An M12 bolt, tightened to 65 N m, holds the ball of a rod end to a tapped hole in an aluminium 6061 plate, and this part keeps the two apart. The ball is 16 mm wide with flat faces 15.4 mm across, and its centre must stand 20 mm in front of the plate. The eye round the ball is 12 mm wide and 32 mm across, and leans by 1.6° while the rod swings. The rod pulls sideways with up to 2,400 N, reversing in every cycle of the packing robot it belongs to, and the joint must not slip or sink in. 150 a year, wiped with mild cleaner.

The ball's centre is at 20 mm and half its width is 8, so the spacer is 12 mm long. The bolt clamps with about 65/(0.2 × 0.012) = 27,000 N, and the two ends need different diameters.

At the ball, only the ring between 12.5 and 15.4 mm carries: 64 mm², or about 425 MPa. Ordinary stainless would yield, so the spacer is turned from stainless 420 and hardened. At the plate it is 24 mm across. That spreads the force over 330 mm², 82 MPa, which aluminium 6061 bears. At 16 mm it would be about 345 and sink in. The wide foot also keeps the joint from rocking under the rod's 48 N m.

The last 4 mm taper from 24 to 16 mm, just over the ball's flat. This adds air beside the leaning eye. The bore is 12.5 mm for the bolt.

The model, in OpenSCAD:

```openscad
// Rod spacer.

$fn = 96;

ball_w = 16;
spacer_d = 24;
ear_spacer_l = 12;
clear_12 = 12.5;  // clearance hole for 12

// The half section (radius, z): wide on the plate at z = 0, and narrow at the ball so that the eye can lean.
module rod_spacer_section(length) {
    polygon([
        [clear_12 / 2, 0],
        [spacer_d / 2, 0],
        [spacer_d / 2, length - 4],
        [ball_w / 2, length],
        [clear_12 / 2, length]
    ]);
}

module rod_spacer(length) {
    rotate_extrude()
        rod_spacer_section(length);
}

rod_spacer(ear_spacer_l);
```
